Design the worm that turns one jaw of the robot's claw. It drives a bought bronze wheel: module 1.5, 40 teeth, cut for a right-hand, single-start worm of 18 mm pitch diameter, at 39 mm centres. The jaw must stay put with the motor off.

Take z along the worm from the wheel's middle, forward. Two angular contact bearings, 12 × 28 × 8 mm, carry it; the sides of their inner rings that face the thread lie at z -29.5 and 21. Worm and bearings are pushed in together from the rear through a 28 mm bore. The motor's shaft ends in a tongue 4 mm thick and 8 mm wide, whose tip is at z -30.5. Peak load is 55 N m at the wheel, which puts 1.8 kN of thrust on the worm. Greased case, 50 a year.

Sliding under 1.8 kN against bronze asks for a hard, smooth thread on a tough core. So the worm is 16MnCr5, turned, case-hardened, ground on its journals and polished.

The wheel fixes the thread: 4.71 mm lead on 18 mm, a lead angle of 4.8 degrees. That is below the friction angle of about 6 for greased steel on bronze, so at rest the jaw can't drive the worm back. The margin is only about 1 degree, though, and the shaking of a driving robot can use it up: a loaded jaw may then creep. So before the robot carries a load, the jaw's motor needs a spring brake that holds 1.4 N m at the worm, which is 55 N m divided by the ratio of 40. The thread is 23 mm long, nearly five pitches, which covers the mesh. It is 21 mm over the tips and passes the 28 mm bore.

Necks of 14 mm lie just below the 14.25 mm thread root, so the cutting tool runs out freely. They also give each inner ring a 1 mm shoulder that takes the thrust. Hardening warps the worm a little, so both 12 mm journals are ground after it, in one setting, to keep them in line. A slot in the rear end, 4.1 mm wide and 7.5 mm deep, takes the motor's tongue with 0.5 mm free at its floor.

The part in CadQuery (millimetres):

```python
"""Worm."""

import math
import cadquery as cq

JOURNAL_FIT = 0.005
WRIST_R = 38
MODULE = 1.5
WORM_D = 18
WORM_NOSE = 21
WORM_LEAD = math.pi * MODULE
WORM_BEARING_W = 8
WORM_SHIM = 0.5

WORM_THREAD, WORM_NECK, DOG_SLOT = (-12, 11), 7, (4.1, 7.5)
WORM_ENDS = (WORM_SHIM - WRIST_R, WORM_NOSE + WORM_BEARING_W)
WORM_TAIL, WORM_ROOT, WORM_TIP, WORM_JOURNAL = WORM_ENDS[0] + WORM_BEARING_W, WORM_D / 2 - 1.25 * MODULE, WORM_D / 2 + MODULE, 6 + JOURNAL_FIT
WORM_BLANK = [(0, WORM_ENDS[0]), (5.5, WORM_ENDS[0]), (WORM_JOURNAL, WORM_ENDS[0] + 0.5), (WORM_JOURNAL, WORM_TAIL), (WORM_NECK, WORM_TAIL),
              (WORM_NECK, WORM_THREAD[0]), (WORM_TIP, WORM_THREAD[0]), (WORM_TIP, WORM_THREAD[1]), (WORM_NECK, WORM_THREAD[1]),
              (WORM_NECK, WORM_NOSE), (WORM_JOURNAL, WORM_NOSE), (WORM_JOURNAL, WORM_ENDS[1] - 0.5), (5.5, WORM_ENDS[1]), (0, WORM_ENDS[1])]
WORM_GAP = WORM_LEAD / 2 - 2.5 * MODULE * math.tan(math.radians(20))  # width of the groove's floor

tip, flank = WORM_TIP, (2.25 * MODULE + 0.3) * math.tan(math.radians(20))
path = cq.Wire.makeHelix(WORM_LEAD, WORM_LEAD, WORM_D / 2)
section = [(WORM_ROOT, -WORM_GAP / 2), (tip + 0.3, -WORM_GAP / 2 - flank), (tip + 0.3, WORM_GAP / 2 + flank), (WORM_ROOT, WORM_GAP / 2)]
groove = cq.Workplane("XZ").polyline(section).close().sweep(path, isFrenet=True)

worm = (
    cq.Workplane("XZ")
    .polyline(WORM_BLANK)
    .close()
    .revolve(360, (0, 0, 0), (0, 1, 0))
    .rotate((0, 0, 0), (0, 0, 1), 100)
)
for k in range(-4, 3):
    worm = worm.cut(groove.translate((0, 0, k * WORM_LEAD)))

# dog slot for the motor's shaft
dog_slot = (
    cq.Workplane("XY", origin=(0, 0, -WRIST_R))
    .rect(14, DOG_SLOT[0])
    .extrude(WORM_ENDS[0] + DOG_SLOT[1] + WRIST_R)
)
worm = worm.cut(dog_slot)

result = worm
```
